- One end bearing of a long key shaft on a saxophone; the shaft turns about 15° at most.
- Datum: the outer face of the post that holds this part. The post is 4 mm thick and tapped M2.5 right through.
- The shaft's end face lies 0.1 mm beyond the post's inner face. It has a 2.0 mm hole, 3.5 mm deep.
- The post's face, not this part, limits the shaft's end play.
- Long shafts bow when pressed and must not bind.
- Load: up to 45 N sideways, when the side of the hand puts 40 N on a touch that overhangs the post.
- Sweat; taken out with a screwdriver for every overhaul.
- Twelve per instrument, 3,600 a year.

Bearing, thread and stop all lie on one axis, so this is a turned part in stainless 303.

A 3.8 mm head, 1.5 mm thick, seats on the post and sets the depth by itself. It has a 0.5 mm slot. Under it comes a 0.9 mm relief where the threading tool runs out, then 2.9 mm of M2.5 thread. The thread stops 0.2 mm short of the post's inner face, so the shaft can only rub on the post.

The pin is 1.95 mm in diameter in a 2.0 mm hole and enters the shaft by 2.0 mm. Being short, it lets the shaft tilt by 0.05 / 2.0, or 1.4°, before it binds; a longer pin would allow less. The hole is 1.5 mm deeper than the pin reaches, so the tip never bottoms. With 45 N at the very tip, the pin's root sees 45 × 2.3 / 0.73 = 142 MPa, and the steel yields above 200.

CAD program (OpenSCAD, mm):

```openscad
// Pivot screw. z = 0 is the slotted face of its head; +z runs into the post, whose outer face lies at z = 1.5.

$fn = 96;

POST_W = 4;
TUBE_D = 4;
PIVOT_THREAD = 2.5;
PIVOT_HEAD = 3.8;
PIVOT_HEAD_T = 1.5;
PIN_D = 1.95;
PIN_L = 2.3;
RELIEF = 0.9;
SLOT_W = 0.5;
SLOT_DEEP = 0.7;
eps = 0.01;

steps = [
    [PIVOT_HEAD, PIVOT_HEAD_T],
    [PIN_D, RELIEF],
    [PIVOT_THREAD, POST_W - RELIEF - 0.2],
    [PIN_D, PIN_L]
];

// Height at which step i begins.
function step_z(steps, i) = i == 0 ? 0 : step_z(steps, i - 1) + steps[i - 1][1];

// A turned pin from z = 0 upward: [diameter, length] for each step.
module stepped(steps) {
    rotate_extrude()
        polygon([
            [0, 0],
            for (i = [0 : len(steps) - 1])
                for (z = [step_z(steps, i), step_z(steps, i + 1)])
                    [steps[i][0] / 2, z],
            [0, step_z(steps, len(steps))]
        ]);
}

difference() {
    stepped(steps);
    translate([-SLOT_W / 2, -TUBE_D / 2, -eps])
        cube([SLOT_W, TUBE_D, SLOT_DEEP + eps]);
}
```
